Core of a panel clamp's head; it carries both gripping hooks. Datum: rod axis, and the pivot line across it (x = 0, forward positive).

- Rear: seats on a flange at x = -58 and turns on a 28.46 mm journal that enters 14 mm. Two M8 cone screws, above and below, grip the journal's groove at x = -50.
- A 16 mm rod runs through; its nose reaches x = 6. An upright cross pin in the rod carries a 12 mm roller into each hook, and travels from x = -27.5 to -1.3.
- Hooks: 9.5 mm thick, mid-planes 10.2 mm above and below the axis, on 8 × 28 mm pins 15 mm to either side. Tails sweep a 41 mm radius; each arm leaves through its own side.
- Two housing halves, 12.5 mm thick, close top and bottom to a 55 mm square. M5 screws at x = -36 and 17, 18 mm either side; one 5 mm dowel each.
- Front cover at x = 22.5, M4 screws 12 mm either side.
- Each pivot: 5870 N sideways at worst, half of it taken here.
- 600 a year; limited mass.

The hooks lie in two layers, so the body becomes a 30 mm tongue with a pocket in each face. Each pocket is 9.6 mm deep, which gives a hook 0.1 mm of side play; its floor and the housing half then stop the hook from tilting on its pin. A 10.8 mm web remains between the pockets, either side of the rod's way. Behind the tongue, 16.5 mm of full 55 mm section holds the swivel seat and the M8 threads.

The two faces are the same cuts turned half round about the rod, so one milling program serves both.

Each pivot pin is pressed into a blind seat 9 mm deep. Less the chamfers of seat and pin, half the load gives 2935 / (8 × 7.7) = 48 MPa there, which 7075 carries at a third of steel's weight. A 3 mm vent lets air out and lets a punch drive the pin back.

The rod's way is 16.5 mm wide and ends at x = 7.5, 1.5 mm beyond the nose. It is wider than the web is thick, so it opens into both pockets in a slot 12.5 mm wide, which lets the cross pin and its 12 mm rollers pass. Anodising hardens the pocket faces. At the pocket mouths the front wall is 3.3 mm thick.

The model, in build123d:

```python
"""Base body."""

from math import radians, tan
from build123d import *

SIDE, CORNER = 55, 4  # section of cylinder, flange and head
EDGE, LEAD = 0.3, 0.5  # broken edges; lead-in chamfers
TIGHT = 0.02
PITCH = {2.5: 0.45, 4: 0.7, 5: 0.8, 6: 1, 8: 1.25, 10: 1.5}
CORE = {2.5: 2.05, 4: 3.3, 5: 4.2, 6: 5, 8: 6.8}  # tap drills
NECK_D = 16.5
BUSH_D = 28.5
BASE_X, STEP_X, FRONT_X = -58, -41.5, 22.5
TONGUE, POCKET_DEPTH = 30, 9.6  # the pocket's anodised faces take the hook's tilt before its bush can cock
SET_SCREW_X = -50
SOCKET_DEPTH, ROD_WAY_END = 14.5, 7.5
POCKET = [(-24.6, -30, 0), (21.3, -30, 0), (11.5, -18.5, 5), (11.5, 26, 16), (-17.5, 26, 25), (-42.5, 6, 11)]  # x, y, radius
CASE_SCREW_X = (-36, 17)
CASE_SCREW_Y = 18
CASE_THREAD = 10.5
CASE_SCREWS = [(x, s * CASE_SCREW_Y) for x in CASE_SCREW_X for s in (-1, 1)]
STEADY_AT = (17, -3)
STEADY_D = 5
STEADY_DEPTH = 7.5
COVER_SCREW_Y, COVER_THREAD = 12, 13.7
PIVOT_Y = 15
PIVOT_D = 8
PIVOT_SEAT, VENT_D = 9, 3  # the pin stops on the floor of a blind seat, and is driven out through the vent
HEAD_L, HEAD_X = FRONT_X - STEP_X, (FRONT_X + STEP_X) / 2


def corner_at(sketch, x, y):
    return sketch.vertices().sort_by_distance((x, y, 0))[0]


def rounded(corners):
    with BuildSketch(mode=Mode.PRIVATE) as outline:
        Polygon(*[c[:2] for c in corners], align=None)
        for x, y, radius in corners:
            if radius:
                fillet(corner_at(outline, x, y), radius)
    return outline.sketch


def body_section():
    with BuildSketch(mode=Mode.PRIVATE) as outline:
        Rectangle(SIDE, SIDE)
        chamfer(outline.vertices(), CORNER)
    return outline.sketch


def half_section(points):
    """Half the section of a turned piece, from (diameter, z) points."""
    with BuildSketch(Plane.XZ, mode=Mode.PRIVATE) as half:
        Polygon(*[(d / 2, z) for d, z in points], align=None)
    return half.sketch


def drilled_depth(size, thread):
    return thread + 2 * PITCH[size]


def tapped(size, thread):
    """A blind tapped hole down from z = 0, with its lead-in, run-out and drill point."""
    core, deep = CORE[size], drilled_depth(size, thread)
    with BuildPart(mode=Mode.PRIVATE) as hole:
        revolve(half_section([(0, 0), (size + 2 * EDGE, 0), (size, -EDGE), (size, -thread), (core, -thread), (core, -deep),
                              (0, -deep - core / 2 * tan(radians(20)))]), Axis.Z)
    return hole.part


def seat(d, depth, lead=LEAD):
    """A bore down from z = 0, with a lead-in."""
    with BuildPart(mode=Mode.PRIVATE) as hole:
        revolve(half_section([(0, 0), (d + 2 * lead, 0), (d, -lead), (d, -depth), (0, -depth)]), Axis.Z)
    return hole.part


def facing(origin, way):
    return Plane(origin, z_dir=way).location


with BuildPart() as base:
    extrude(Plane.YZ.offset(BASE_X) * body_section(), STEP_X - BASE_X)
    chamfer(base.faces().sort_by(Axis.X)[0].edges(), EDGE)
    with Locations((HEAD_X, 0, 0)):
        Box(HEAD_L, SIDE, TONGUE)
    with Locations(facing((BASE_X, 0, 0), (-1, 0, 0))):
        add(seat(BUSH_D, SOCKET_DEPTH), mode=Mode.SUBTRACT)
        Hole(NECK_D / 2, ROD_WAY_END - BASE_X)
    for side in (Rot(0, 0, 0), Rot(180, 0, 0)):  # each face takes one hook
        extrude(side * Pos(0, 0, -TONGUE / 2) * rounded(POCKET), POCKET_DEPTH, mode=Mode.SUBTRACT)
        with Locations(side * Pos(SET_SCREW_X, 0, SIDE / 2)):
            add(seat(8, (SIDE - BUSH_D) / 2 + 1, EDGE), mode=Mode.SUBTRACT)
        with Locations(*[side * Pos(x, y, TONGUE / 2) for x, y in CASE_SCREWS]):
            add(tapped(5, CASE_THREAD), mode=Mode.SUBTRACT)
        with Locations(side * Pos(0, PIVOT_Y, TONGUE / 2 - POCKET_DEPTH)):
            add(seat(PIVOT_D - TIGHT, PIVOT_SEAT), mode=Mode.SUBTRACT)
            Hole(VENT_D / 2)
        with Locations(side * Pos(*STEADY_AT, TONGUE / 2)):
            add(seat(STEADY_D - TIGHT, STEADY_DEPTH), mode=Mode.SUBTRACT)
        with Locations(side * facing((FRONT_X, COVER_SCREW_Y, 0), (1, 0, 0))):
            add(tapped(4, COVER_THREAD), mode=Mode.SUBTRACT)

result = base.part
```
